Two coaxial sockets face each other across a 14 mm bore, and their centre pins must be joined to make a 50 ohm line for 750 W at 13.56 MHz.

- Measure along the axis from the bore's outer end, inward.
- The pins are 3 mm in diameter. Their tips are at 7 mm and 60 mm.
- The sockets' insulators end 0.5 mm outside the bore at the outer end, and at 67.5 mm at the inner end. Stay clear of both.
- The bore is open on one side from 12 to 58 mm. After soldering, a circuit board closes the opening, 5 mm from the axis. Stay clear of it too.
- The joints are soldered and must also hold the part on the axis, as nothing else supports it.
- Current: 3.9 A rms, which at this frequency flows only in the skin.
- Build 300 a year.

The diameter follows from the bore: 6 mm in 14 mm gives 60 × ln(14/6) = 50.8 ohms. That is a stock size of drawn bar, so the outside needs no turning. The lathe only faces the ends and drills them. C360 brass cuts cleanly and solders well, and 8 µm of silver gives the skin current a better path. Beside the circuit board the line is a few ohms lower, but 46 mm is nothing against a wavelength of 22 m.

Each end has a cup 3.1 mm wide and 7 mm deep. A pin enters 6 mm, twice its own diameter, which makes a joint stiff enough to carry the rod. The last 1 mm takes up tolerance and spare solder. The 0.05 mm gap all round draws the solder in, and the cup's wall is still 1.45 mm thick. The inner joint is made last, inside the bore, so its cup is tinned first and the rod is then heated through the opening in the bore's side.

The rod is 65 mm long, from 1 to 66 mm, and so ends 1.5 mm short of each insulator.

The model, in OpenSCAD:

```openscad
// Coupler rod. z = 0 is the bore's outer end, and inward is -z.

$fn = 96;

rod_d = 6;
rod_z = [-66, -1];
rod_cup = 3.1;
cup_depth = 7;
eps = 0.01;

// Cylinder between two heights.
module boss(d, span) {
    translate([0, 0, span[0]])
        cylinder(d = d, h = span[1] - span[0]);
}

difference() {
    boss(rod_d, rod_z);
    boss(rod_cup, [rod_z[0] - eps, rod_z[0] + cup_depth]);
    boss(rod_cup, [rod_z[1] - cup_depth, rod_z[1] + eps]);
}
```
